- Hangs under a turning reducer flange and pushes a stop buffer at either end of a robot's base travel.
- Datum: the turning axis and the flange's lower face; depths run downward, angles from the part's middle.
- Flange: radius 260. Four M16 screws pass up through it on a 484 mm circle, at ±7.5° and ±22.5°. Two 20 mm pin holes lie on the same circle at ±15°.
- Buffers: 80 mm across, their axes 249 mm from the turning axis and 60 deep. Each buffer's face is parallel to the radius at ±56° and 97.5 mm inside it, which centres the face at radius 267.
- It must pass over a fixed fin, radius 256 to 280, whose top is 42 deep. The fin's root is 84 deep.
- Room: radius 215 to 305.
- Load: 120 kN from either buffer, up to 175 in a runaway.
- 300 a year.

The buffer pushes 60 mm below the flange, and a fin runs through the middle of its path. So the part is a fork: a thick arc under the flange, with two prongs at each end that straddle the fin.

I cast it in ductile iron, in sand, with 1.2° of draft, and mill it from both sides. It fills radius 220 to 302 and hangs 80 deep, 4 mm above the fin's root. The groove runs from radius 252 to 284 with its roof 38 deep, so the fin has 4 mm on each side and above. The middle of the arc has no prongs.

But for the draft, the end faces are parallel to the buffers' faces, so they meet nearly flat. The screws clamp through 25 mm of iron. Two round 20 mm pins, 125 mm apart, take the blow. The blow's line passes 66 mm from the nearer pin and 170 from the other, so it turns the part as well. Without the screws' grip, 120 kN puts up to 176 kN on the nearer pin: over 314 mm² that is 560 MPa in shear, and 175 kN makes it 820, so both pins are hardened.

A diamond pin in the second hole would forgive a difference in spacing, but it is too weak. A blow at its own end puts 163 kN on its land, 3.2 mm wide and 25 long: some 2000 MPa, which crushes the flange's hole. A round pin bears on its full 20 mm, at 350 MPa.

Two round pins need holes that match. So the part's are drilled to 19.8 mm and reamed through the flange's, on the bench, before the reducer is built in. Part and reducer then stay together, and a spare is reamed with the reducer out.

CAD program (CadQuery, mm):

```python
"""Stop dog."""

import math
import cadquery as cq

LIMITS = {"A1": (-185, 185)}
OVERRUN = {"A1": 2}  # degrees from a software limit to its buffer
CLEAR = {16: 17.5}  # ISO 273
POINT = 0.18

# The shoulder's reducer. Its bolt pattern is (circle, count, thread)
RV_THICK = 30
RV_OUT = 60
RV_CASE_BOLTS = (484, 24, 16)
RV_DOWELS = (20, 50, 484, (165, 195))  # diameter, length, circle, angles

PEDESTAL_Z = 170
STOP_TRAVEL = 63
STOP_BUFFER_D = 80
STOP_BUFFER_H = 85
STOP_BUFFER_AT = (249, 140)
PADDLE_T = 25
STOP_REACH = PADDLE_T / 2 + STOP_BUFFER_H
FIN_R = (256, 280)
FIN_Z = (116, 158)
FIN_ROOM = 4
STOP_DRAFT = 1.2
DOG_R, DOG_H, DOG_FLANGE = (220, 302), 80, 25
DOG_ROOF = DOG_H + FIN_Z[0] - FIN_Z[1]
DOG_LEAD = STOP_TRAVEL + 180 - LIMITS["A1"][1] - OVERRUN["A1"]  # degrees from the dog's middle to that of the buffers that it pushes
DOG_LEVEL = PEDESTAL_Z + RV_OUT - RV_THICK - STOP_BUFFER_AT[1] - STOP_BUFFER_D / 2  # where the cast piece has its nominal sizes
DOG_SPOT_D = 26
DRUM_R = 394


def polar(r, angle):
    return r * math.cos(math.radians(angle)), r * math.sin(math.radians(angle))


def sector(z, radii, half, inset=0):
    """The outline of a piece of a ring, half degrees to each side of +x, both ends set back by an inset."""
    inner, outer = (
        [polar(r, side * (half - math.degrees(math.asin(inset / r)))) for side in (-1, 0, 1)]
        for r in radii
    )
    return (
        cq.Workplane("XY", origin=(0, 0, z))
        .moveTo(*outer[0])
        .threePointArc(outer[1], outer[2])
        .lineTo(*inner[2])
        .threePointArc(inner[1], inner[0])
        .close()
        .val()
    )


def sector_pad(radii, half, inset, z0, z1, level):
    """A cast piece of a ring that narrows toward z1, and has its sizes at a level between."""
    grown = [(z, (level - z) * math.tan(math.radians(STOP_DRAFT))) for z in (z0, z1)]
    wires = [sector(z, (radii[0] - g, radii[1] + g), half, inset - g) for z, g in grown]
    return cq.Workplane(obj=cq.Solid.makeLoft(wires, True))


DOG_SCREWS = [polar(RV_CASE_BOLTS[0] / 2, k * 180 / RV_CASE_BOLTS[1]) for k in (-3, -1, 1, 3)]
DOG_DOWELS = [(-x, y) for x, y in (polar(RV_DOWELS[2] / 2, angle) for angle in RV_DOWELS[3])]


def stop_dog_body():
    """From the reducer's flange downward. Only its two ends have prongs."""
    roof, inner, outer = DOG_ROOF, FIN_R[0] - FIN_ROOM, FIN_R[1] + FIN_ROOM
    groove = (
        cq.Workplane("XZ")
        .polyline([
            (inner - 1, DOG_H), (inner, roof + 3), (inner + 3, roof),
            (outer - 3, roof), (outer, roof + 3), (outer + 1, DOG_H),
        ])
        .close()
        .revolve(360, (0, 0, 0), (0, 1, 0))
    )
    gap = (
        cq.Workplane("YZ")
        .polyline([(-72, DOG_H), (-46, roof - 6), (46, roof - 6), (72, DOG_H)])
        .close()
        .extrude(DRUM_R)
    )
    return sector_pad(DOG_R, DOG_LEAD, STOP_REACH, 0, DOG_H, DOG_LEVEL).cut(groove).cut(gap)


# screw holes, spot-faced down to the flange
dog = (
    stop_dog_body()
    .copyWorkplane(cq.Workplane("XY", origin=(0, 0, DOG_H)))
    .pushPoints(DOG_SCREWS)
    .cboreHole(CLEAR[16], DOG_SPOT_D, DOG_H - DOG_FLANGE)
)

# for two round pins: drilled 19.8, then reamed through the flange's holes
ream_d, ream_depth = RV_DOWELS[0], RV_DOWELS[1] / 2
drill_d, drill_depth = ream_d - 0.2, ream_depth + 1
dowel_hole = (
    cq.Workplane("XZ")
    .polyline([
        (0, 0), (ream_d / 2, 0), (ream_d / 2, ream_depth), (drill_d / 2, ream_depth),
        (drill_d / 2, drill_depth), (0, drill_depth + POINT * drill_d),
    ])
    .close()
    .revolve(360, (0, 0, 0), (0, 1, 0))
)
for x, y in DOG_DOWELS:
    dog = dog.cut(dowel_hole.translate((x, y, 0)))

result = dog
```
